The thumb presses on this black cap, which closes a pen's tubular button and ties it to the push tube inside. Measure forwards from the button shell's rear edge.

- Shell: bore 7.5 mm, rear edge 8.6 mm across.
- Clip: two tabs, 0.61 mm thick, come through the shell at 3.0 to 4.8 mm and lie spread against its bore. Their inner faces are 2.78 mm apart. They must be backed so that they can't fold in, and must fix the cap's angle.
- Push tube: a key 4.4 x 3.1 mm, flats toward the clip, from 11.5 to 6.5 mm; four ribs raise it to 4.66 x 3.36 mm. Two prongs follow to 0.8 mm, with barbs 4.1 mm across the flats and 2 mm wide from 2.0 mm on.
- Button spring: 6.8 mm outside, bears at 11.5 mm with 3.1 N.
- Thumb: 80 N.
- Yearly number: 2,000,000.

Black ABS needs no paint, and moulding forms the socket, rebates and windows together. The gate sits on the hidden end of the stem.

The stem is 7.6 mm across and 11.5 mm long, a 0.1 mm press in the shell. The head, 8.6 mm across and 1.3 mm high, continues the shell's edge and passes the thumb's load straight into it.

Two rebates take the tabs. Their floors lie on a 6.36 mm circle, which leaves 0.57 mm for 0.61 mm of steel, so the stem wedges the tabs outward. Their sides stand 2.78 mm apart and key the cap to the clip.

The socket is 4.6 mm round with flats 3.3 mm apart. It grips only the key's ribs and leaves a 1.5 mm wall at its widest. Two windows, 2.2 x 1.4 mm, catch the barbs with 0.1 mm of room in front of them.

The part in FreeCAD (millimetres):

```python
"""End cap.

z = 0 is the stem's open front end, 11.5 mm in front of the shell's rear edge; z runs rearwards, and the clip is toward +x.
A size that ends in _AT is a distance along the pen from the ball of its refill.
"""

from math import radians, sqrt, tan
import FreeCAD as App
import Part
from FreeCAD import Vector

LEAD_L, LEAD_H = 0.5, 0.15  # lead-in of a seat
DRAFT = 0.5
PLAY = 0.2  # room at a catch or key for the mouldings' scatter
SHELL_D = 8.9
SHELL_END_AT = 139.5
CAP_D, CAP_H, CAP_EDGE_R = 8.6, 1.3, 0.4
SHELL_BORE = 7.5
PLUG_D, PLUG_L = SHELL_BORE + 0.1, 11.5  # the cap's stem, pressed into the shell
CAP_AT = SHELL_END_AT - PLUG_L
KEY_D = 4.6
KEY_FLATS = 3.3
KEY_L = 5
PRONG_L = 4.5
SNAP_L = 1.2
SNAP_W = 2
CLIP_AT = 134
CLIP_T = 0.61
CLIP_W = 4
TAB_X = 0.7
TAB_L = 1.8
LEG_GAP = CLIP_W - 2 * CLIP_T
REBATE_D, REBATE_X = SHELL_BORE - 2 * CLIP_T + 0.08, 1.6


def key_section(z, over):
    """The round with two flats by which the push tube sits in the cap, that much over size."""
    r = (KEY_D + over) / 2
    x = (KEY_FLATS + over) / 2
    y = sqrt(r**2 - x**2)
    curves = [
        Part.LineSegment(Vector(x, -y, z), Vector(x, y, z)),
        Part.Arc(Vector(x, y, z), Vector(0, r, z), Vector(-x, y, z)),
        Part.LineSegment(Vector(-x, y, z), Vector(-x, -y, z)),
        Part.Arc(Vector(-x, -y, z), Vector(0, -r, z), Vector(x, -y, z)),
    ]
    return Part.Wire([curve.toShape() for curve in curves])


def cap_socket():
    """The room in the cap for the push tube: a lead-in, the key's seat, and a drafted end for the prongs."""
    sections = [
        key_section(0, 2 * LEAD_H),
        key_section(LEAD_L, 0),
        key_section(KEY_L, 0),
        key_section(PLUG_L, -2 * (PLUG_L - KEY_L) * tan(radians(DRAFT))),
    ]
    return Part.makeLoft(sections, True, True)


def stem(diameter):
    """A round stem as long as the plug, with a lead-in at its open end."""
    r = diameter / 2
    lead_in = Part.makeCone(r - LEAD_H, r, LEAD_L)
    return lead_in.fuse(Part.makeCylinder(r, PLUG_L - LEAD_L, Vector(0, 0, LEAD_L)))


socket = cap_socket()
backing = stem(REBATE_D)
head = Part.makeCylinder(CAP_D / 2, CAP_H, Vector(0, 0, PLUG_L))
top_edges = [edge for edge in head.Edges if edge.BoundBox.ZMin > PLUG_L + CAP_H / 2]
head = head.makeFillet(CAP_EDGE_R, top_edges)

# Two rebates take the clip's tabs: their floors wedge the tabs against the shell, their sides key the cap
rebates = [
    Part.makeBox(
        SHELL_D,
        SHELL_D,
        CLIP_AT + TAB_X + TAB_L + PLAY - CAP_AT,
        Vector(REBATE_X, side * (LEG_GAP + SHELL_D) / 2 - SHELL_D / 2, 0),
    )
    for side in (1, -1)
]

# Two windows take the push tube's barbs
windows = Part.makeBox(
    SHELL_D,
    SNAP_W + PLAY,
    SNAP_L + PLAY,
    Vector(-SHELL_D / 2, -(SNAP_W + PLAY) / 2, KEY_L + PRONG_L - PLAY / 2),
)

body = stem(PLUG_D).fuse(head)
for rebate in rebates:
    body = body.cut(rebate)
body = body.fuse(backing).removeSplitter()

result = body.cut(socket).cut(windows)
Part.show(result)
```
